We need an armour shell for the outside of a standing figure's left hip. It carries nothing but the odd knock.

Measure from the centre of the pelvis plate's top face, outward and up. The plate is 12 mm thick, and its edge lies 127 mm out. It has clearance holes for two 2.9 × 22 tapping screws, put in from below, 118 mm out and 42 mm to front and back. The thigh armour's top edge runs through (93, -49), (130, -91) and (212, -130), and its outside is about 180 mm out where the two shells meet; the surfaces should read as one. Toward the middle, the pelvis armour reaches 100 mm out near the plate and 105 mm out 60 mm higher. Styling wants a flat facet on the upper outside. Indoor use, 30 a year.

Printed PA12, painted, suits a one-sided curved shell at this number. The wall is 3 mm and stays 3 mm behind the facet, because the inside is cut by a parallel plane.

The shell hangs on two lugs that stand on the plate. Each is 12 mm wide and 10 mm thick, and reaches inward from the wall to 110 mm out. A 22 mm screw through the 12 mm plate leaves 10 mm in the lug, so the 2.3 mm pilot goes right through it. No screw shows.

The surface carries on the thigh's curves. A gap of about 6 mm separates the two shells, and at least 3 mm is left to the pelvis armour. Where the facet meets the inner edge the wall would run out to a sharp point, which chips and won't hold paint. The top is therefore cut level 2.4 mm below that point, which leaves a blunt land.

The part in CadQuery (millimetres):

```python
"""Hip shell left. The origin is on the floor, 1012 mm straight below the centre of the pelvis plate's top face; x points outward, z up."""

import math
import cadquery as cq

WALL = 3
PILOT = 2.3  # for 2.9 mm tapping screws in nylon
PELVIS_TILT = 5
FLOOR_T = 15
FOOT_AT = (286, 62)
LEG_DROP = 28  # the leg that is set out carries its knee lower
HIP_X, PELVIS_Z, PELVIS_T = 88, 1000, 12
FLANGE_T = 10
BOOT_TOP, SHIN_TOP, THIGH_LOW, DISC_Z, HIP_TOP = 225, 600, 618, 985, 1122
LAND = 1.2
THIGH = [
    (THIGH_LOW - 4, 53, 46, 52, 50, 2.4, 2.4),
    (670, 54, 48, 58, 53, 2.3, 2.4),
    (730, 62, 52, 68, 59, 2.2, 2.3),
    (800, 74, 60, 80, 69, 2.2, 2.2),
    (860, 81, 66, 88, 78, 2.2, 2.2),
    (920, 81, 69, 92, 88, 2.3, 2.2),
    (980, 76, 70, 88, 93, 2.4, 2.2),
    (1040, 63, 68, 80, 85, 2.5, 2.4),
    (1095, 47, 66, 68, 69, 2.6, 2.5),
    (HIP_TOP + 4, 36, 64, 60, 60, 2.6, 2.5),
]
HIP_LUGS, HIP_LUG_T = [(118, -42), (118, 42)], 10
X, Y, Z = cq.Vector(1, 0, 0), cq.Vector(0, 1, 0), cq.Vector(0, 0, 1)


def eased(rows, count):
    """Rows at even steps, on curves that pass through the given ones and never overshoot them."""
    steps = [math.hypot(b[0] - a[0], max(abs(v - u) for u, v in zip(a[1:], b[1:]))) for a, b in zip(rows, rows[1:])]
    rates = [[(v - u) / h for u, v in zip(a, b)] for a, b, h in zip(rows, rows[1:], steps)]
    slopes = [rates[0], *([2 * p * q / (p + q) if p * q > 0 else 0 for p, q in zip(a, b)] for a, b in zip(rates, rates[1:])), rates[-1]]
    out = []
    for i in range(count):
        s, k = i * sum(steps) / (count - 1), 0
        while k < len(steps) - 1 and s > steps[k]:
            s, k = s - steps[k], k + 1
        t, h = s / steps[k], steps[k]
        out.append([
            (1 + 2 * t) * (1 - t) ** 2 * a + t * (1 - t) ** 2 * h * p + t * t * (3 - 2 * t) * b + t * t * (t - 1) * h * q
            for a, b, p, q in zip(rows[k], rows[k + 1], slopes[k], slopes[k + 1])
        ])
    return out


def ring(z, x0, x1, y0, y1, front, back):
    """Points round a section; fullness 2 is an ellipse, 4 nearly square."""
    points = []
    for k in range(24):
        angle = math.radians(52.5 + 15 * k)
        c, s = math.cos(angle), math.sin(angle)
        n = front if s < 0 else back
        r = (abs(c) ** n + abs(s) ** n) ** (-1 / n)
        points.append(cq.Vector((x0 + x1 + (x1 - x0) * r * c) / 2, (y0 + y1 + (y1 - y0) * r * s) / 2, z))
    return points


def inset(rings, wall, past=1):
    """The same rings a wall further in; the first and the last run on past the ends."""
    out = []
    for k, points in enumerate(rings):
        below, above = rings[max(k - 1, 0)], rings[min(k + 1, len(rings) - 1)]
        up = sum((b - a for a, b in zip(below, above)), cq.Vector()).normalized()
        shift = up * (-past if k == 0 else past if k == len(rings) - 1 else 0)
        new = []
        for i, p in enumerate(points):
            along = points[(i + 1) % len(points)] - points[i - 1]
            flat, normal = along.cross(Z).normalized(), along.cross(above[i] - below[i]).normalized()
            new.append(p - flat * (wall / max(abs(flat.dot(normal)), 0.4)) + shift)
        out.append(new)
    return out


def section(points):
    """A closed outline of three splines."""
    n, edges = len(points), []
    meets = (0, n // 3, 2 * n // 3, n)
    for first, last in zip(meets, meets[1:]):
        run = [points[k % n] for k in range(first, last + 1)]
        ends = [
            ((points[(k + 1) % n] - points[k - 1]) * 8 - (points[(k + 2) % n] - points[k - 2])) * (1 / 12)
            for k in (first % n, last % n)
        ]
        edges.append(cq.Edge.makeSpline(run, tangents=ends, parameters=list(range(len(run))), scale=False))
    return cq.Wire.assembleEdges(edges)


def sculpted(rings):
    """A smooth body through rings."""
    return cq.Workplane(obj=cq.Solid.makeLoft([section(r) for r in rings]))


COLUMN_LOW, COLUMN_HIGH = FLOOR_T + FLANGE_T, PELVIS_Z - FLANGE_T


def column_at(z):
    foot, hip = cq.Vector(*FOOT_AT, COLUMN_LOW), cq.Vector(HIP_X, 0, COLUMN_HIGH)
    return foot + (hip - foot) * ((z - COLUMN_LOW) / (COLUMN_HIGH - COLUMN_LOW))


def lowered(z):
    """A height of the straight leg, on the leg that is set out."""
    return z - LEG_DROP * min(max(z - BOOT_TOP, 0) / (SHIN_TOP - BOOT_TOP), 1)


def leg_rings(rows, count):
    rings = []
    for z, outer, inner, front, back, *full in eased(rows, count):
        z = lowered(z)
        c = column_at(z)
        outer -= 11 * math.exp(-((z - 950) / 110) ** 2)  # the hip stands upright over the leaning leg
        rings.append(ring(z, c.x - inner, c.x + outer, c.y - front, c.y + back, *full))
    return rings


def half_space(plane):
    """A block that fills the side the plane looks to."""
    return cq.Workplane(plane).rect(2000, 2000).extrude(2000)


thigh = leg_rings(THIGH, 12)


def hip_facet(depth):
    """The flat on the upper outside of the hip, as a plane that looks inward."""
    low, high = (max(points, key=lambda p: p.x) for points in thigh[8::3])
    inward = Y.cross(low - high + X * 5).normalized()
    return cq.Plane(origin=low + inward * depth, xDir=Y, normal=inward)


top = PELVIS_Z + PELVIS_T
room = sculpted(inset(thigh, WALL)).intersect(half_space(hip_facet(WALL)))
for x, y in HIP_LUGS:
    room = room.cut(
        cq.Workplane("XY", origin=(x - 8, y, top)).box(220 - (x - 8), 12, HIP_LUG_T, centered=(False, True, False))
    )

hip_cut = (
    cq.Workplane("XZ")
    .polyline([(99, -10), (137, -46), (220, -77), (220, 130), (116, 130), (104, 122), (101, 40)])
    .close()
    .extrude(150, both=True)
    .rotate((0, 0, 0), (0, 1, 0), PELVIS_TILT)
    .translate((0, 0, DISC_Z))
)
hip = sculpted(thigh).intersect(half_space(hip_facet(0))).cut(room).intersect(hip_cut)

# the facet runs out into the inner edge, and ends in a land
land_z = hip.vertices(">Z").val().Z - 2 * LAND
hip = hip.intersect(half_space(cq.Plane(origin=(0, 0, land_z), xDir=(1, 0, 0), normal=(0, 0, -1))))

hip = hip.cut(
    cq.Workplane("XY", origin=(0, 0, top)).pushPoints(HIP_LUGS).circle(PILOT / 2).extrude(HIP_LUG_T)
)

result = hip
```
